Design the gear that turns a lamp carrier through half a turn. It sits on the carrier's upper pivot.

Datum: the top of the pivot's flange.

- Above the flange the pivot is 16 mm thick. It has a flat 7 mm from its axis, from 1.5 to 9.5 mm up.
- The pinion is stainless: module 1, 36 teeth, 20 degrees, 8 mm wide, with its teeth from 11 to 19 mm up. Its axis is 48 mm away.
- A ring plate lies 24 mm above the datum.
- The pinion hangs from that plate and is lowered into mesh from above, out of the fitter's sight.

The carrier needs 2 N m, 3 at peak, at 7.5 rpm, a few times a day. There is no regular greasing. Yearly need: 900.

A 48 mm centre distance with 36 teeth leaves 60 teeth for this gear, so its pitch circle is 60 mm. At 3 N m the teeth carry 3 / 0.03 = 100 N. On 8 mm of width that is about 30 MPa at the root, which free-cutting brass takes easily. Brass also runs on a stainless pinion with little grease, and is quick to turn and hob.

The teeth must start 11 mm above the flange, so an 11 mm hub of 30 mm diameter goes under them and stands on it. The hub also holds an M4 set screw, 5.5 mm up, in the middle of the pivot's flat. An 8 mm screw ends flush with the hub.

Both ends of the teeth are chamfered by 1.5 mm, because the pinion comes down blind and has to find its gaps. The teeth are cut 0.1 mm thin for backlash, so that small errors in the centre distance don't jam them.

The model, in CadQuery:

```python
"""Carrier gear. z = 0 is the underside of the teeth, 11 mm above the top of the pivot's flange; the hub reaches down to it."""

import math
import cadquery as cq

TUBE_L = 437
TUBE_PLAY = 1
HOLDER_H = 14
LAMP_SPAN = TUBE_L + TUBE_PLAY + 2 * HOLDER_H
END_T = 3
BAY_FLOOR = 388
SHELF_H = 72.5
BAY_ROOF = BAY_FLOOR + 2 * SHELF_H + LAMP_SPAN
PIVOT_FLANGE = 4
PIVOT_SEAT = 16
MODULE = 1
WHEEL_TEETH = 60
GEAR_Z = 1017
GEAR_W = 8
GEAR_CHAMFER = 1.5
BACKLASH = 0.1


def sin(angle):
    return math.sin(math.radians(angle))


def cos(angle):
    return math.cos(math.radians(angle))


def gear_outline(teeth):
    """Involute teeth, 20 degrees, one of them on +x."""
    pitch = MODULE * teeth / 2
    base, root, tip = pitch * cos(20), pitch - 1.25 * MODULE, pitch + MODULE
    involute = lambda r: math.degrees(math.sqrt(max((r / base) ** 2 - 1, 0)) - math.acos(min(base / r, 1)))
    half = lambda r: 90 / teeth - math.degrees(BACKLASH / 2 / pitch) + involute(pitch) - involute(r)
    at = lambda r, a: (r * cos(a), r * sin(a))
    low = max(base, root + 0.3)
    foot = half(low) + math.degrees(0.2 / root)
    wire = cq.Workplane("XY").moveTo(*at(root, foot - 360 / teeth))
    for middle in (360 * k / teeth for k in range(teeth)):
        rising, falling = [[at(r, middle + side * half(r)) for r in (low, pitch, tip)] for side in (-1, 1)]
        wire = (
            wire.lineTo(*at(root, middle - foot))
            .lineTo(*rising[0])
            .threePointArc(rising[1], rising[2])
            .lineTo(*falling[2])
            .threePointArc(falling[1], falling[0])
            .lineTo(*at(root, middle + foot))
        )
    return wire.close()


teeth = WHEEL_TEETH
bore = PIVOT_SEAT
hub = 30
hub_length = GEAR_Z - BAY_ROOF - END_T - PIVOT_FLANGE

end = MODULE * (teeth / 2 + 1) - GEAR_CHAMFER
chamfers = (
    cq.Workplane("XZ")
    .polyline([(0, -1), (end - 1, -1), (end + GEAR_W / 2, GEAR_W / 2), (end - 1, GEAR_W + 1), (0, GEAR_W + 1)])
    .close()
    .revolve(360, (0, 0), (0, 1))
    .rotate((0, 0, 0), (0, 0, 1), 180 / teeth)
)
wheel = (
    gear_outline(teeth)
    .extrude(GEAR_W)
    .intersect(chamfers)
    .union(cq.Workplane("XY").circle(hub / 2).extrude(-hub_length))
    .faces("<Z")
    .workplane(origin=(0, 0, -hub_length))
    .cskHole(bore, bore + 1, 90)
    .cut(cq.Workplane("YZ", origin=(hub / 2, 0, -hub_length / 2)).circle(4 / 2).extrude(-hub / 2))
)

result = wheel
```
